- Guards the cables where they come through a plate inside a robot's upper arm, and guides them along the arm. Datum: the centre of the cable hole, on the plate; y points along the arm.
- Hole: 15 mm bore, in a rubber grommet whose flange stands on the plate, 25 mm across and 2 mm high. Two lines, 6.2 and 3.2 mm thick, come out, bend over and leave toward +y near x = -37.
- Plate: M3 threads at (-19, 21) and (27, -33).
- Neighbours on the plate: batteries from y = 20 upward, between x = -12 and x = 24; their bracket from x = -23, between y = 27 and y = 47; thin leads at x = 25; plugs from x = 32.
- The lines can sway a little as the arm moves. No sharp edges.
- Dry and closed. 1,500 needed a year.

The lines need a smooth room in which to bend, between neighbours on two sides. A moulded ABS pot, 2 mm thick and 27 mm high, gives both.

Its round body has a radius of 39 mm at the plate. I centre it at (-14, -14), away from batteries and plugs, and cut it flat at x = 21 and y = 15 to clear them. The round wall tapers, and the flats lean by 4°, so it leaves the mould easily.

A neck 20 mm wide and 21 mm high leads from the pot along x = -37 to y = 42, beside the battery bracket. Inside, it leaves about 16 x 19 mm for the two lines. Its open end leans by 4° too, so that the mould's halves can shut against each other there without a slide.

Inside corners are rounded by at least 1 mm, for the cables' sake. The inner edge of the neck's open end comes sharp from the mould, just where the lines leave and sway. So each cap has this edge scraped round after moulding, to a radius of at least 0.5 mm, before it is fitted; that also takes off any flash where the mould's halves meet. Two flat ears, 2 mm thick, take the M3 screws.

CAD program (build123d, mm):

```python
"""Cable cap."""

import math
from build123d import *

CAP_CENTRE, CAP_R, CAP_HEIGHT, CAP_WALL, CAP_FLATS = (-14, -14), 39, 27, 2, (21, 15)
CAP_NECK_X, CAP_NECK_WIDTH, CAP_NECK_HEIGHT, CAP_NECK_END = -37, 20, 21, 42
CAP_SCREWS = ((-19, 21), (27, -33))
CAP_CORNER = 1  # inside corners; the outside of each has one wall more
CAP_MOUTH_EDGE = 0.5  # at least; scraped round after moulding, where the lines leave the neck
THREAD = {2.5: (0.45, 2.9, 4.5, 2), 3: (0.5, 3.4, 5.5, 2.5), 4: (0.7, 4.5, 7, 3), 5: (0.8, 5.5, 8.5, 4), 6: (1, 6.6, 10, 5), 8: (1.25, 9, 13, 6)}
UP = (0, 0, 1)
RIGHT = (1, 0, 0)


def bars(plane, spots, diameter, depth):
    """Round bars that go into a plane at the spots: holes, or bosses."""
    return [Solid.make_cylinder(diameter / 2, depth, Plane(plane.from_local_coords(s), z_dir=-plane.z_dir)) for s in spots]


def drill(plane, spots, diameter, depth):
    add(bars(plane, spots, diameter, depth), mode=Mode.SUBTRACT)


def cap_body(wall=0.0):
    """A round pot with two flat sides and a neck, whose open end leans for the mould's shut-off; with a wall, the room in it."""
    low, lean, top = -bool(wall), math.tan(math.radians(4)), CAP_HEIGHT - wall
    (cx, cy), (right, up) = CAP_CENTRE, CAP_FLATS
    with BuildPart() as body:
        with BuildSketch(Plane((cx, cy, 0), x_dir=RIGHT, z_dir=(0, -1, 0))):
            Polygon((0, low), (CAP_R - wall - 0.2 * low, low), (CAP_R - wall - 0.2 * top, top), (0, top), align=None)
            fillet(vertices().group_by(Axis.Y)[-1].sort_by(Axis.X)[-1], 10 - wall)
        revolve(axis=Axis((cx, cy, 0), UP))
        split(bisect_by=Plane((right - wall, 0, 0), z_dir=(1, 0, lean)), keep=Keep.BOTTOM)
        split(bisect_by=Plane((0, up - wall, 0), z_dir=(0, 1, lean)), keep=Keep.BOTTOM)
        flats = faces().filter_by(GeomType.PLANE).filter_by(Plane.XY, reverse=True)
        fillet([e for flat in flats for e in flat.edges() if e.center().Z > low + 1], CAP_CORNER + CAP_WALL - wall)
        with BuildSketch(Plane((CAP_NECK_X + 6, cy, low), x_dir=RIGHT, z_dir=(0, -1, 0))):
            with Locations((-6, 0)):
                Trapezoid(CAP_NECK_WIDTH - 2 * wall, CAP_NECK_HEIGHT - wall - low, 86, align=(Align.CENTER, Align.MIN))
            fillet(vertices().group_by(Axis.Y)[-1], 7 - wall)
        extrude(amount=cy - CAP_NECK_END + low - 1)
        fillet([e for e in edges(Select.NEW) if e.center().Z > low + 1], CAP_CORNER + wall)
        split(bisect_by=Plane((0, CAP_NECK_END - low, 0), z_dir=(0, 1, lean)), keep=Keep.BOTTOM)
    return body.part


def cap_outside():
    body = cap_body()
    with BuildPart() as solid:
        add(body)
        with BuildSketch():
            for (x, y), turn in zip(CAP_SCREWS, (90, 0)):
                with Locations(Location((x, y), turn) * Pos(-4, 0)):
                    SlotCenterToCenter(8, 9)
        extrude(amount=CAP_WALL)
        drill(Plane.XY.offset(CAP_WALL), CAP_SCREWS, THREAD[3][1], CAP_WALL)
    return solid.part


outside, room = cap_outside(), cap_body(CAP_WALL)
with BuildPart() as cap:
    add(outside)
    add(room, mode=Mode.SUBTRACT)
    mouth = faces().sort_by(Axis.Y)[-1]  # the neck's open end; only its inner edge is rounded
    fillet([e for e in mouth.edges() if e.center().Z > 1 and room.distance_to(e) < CAP_WALL / 2], CAP_MOUTH_EDGE)

result = cap.part
```
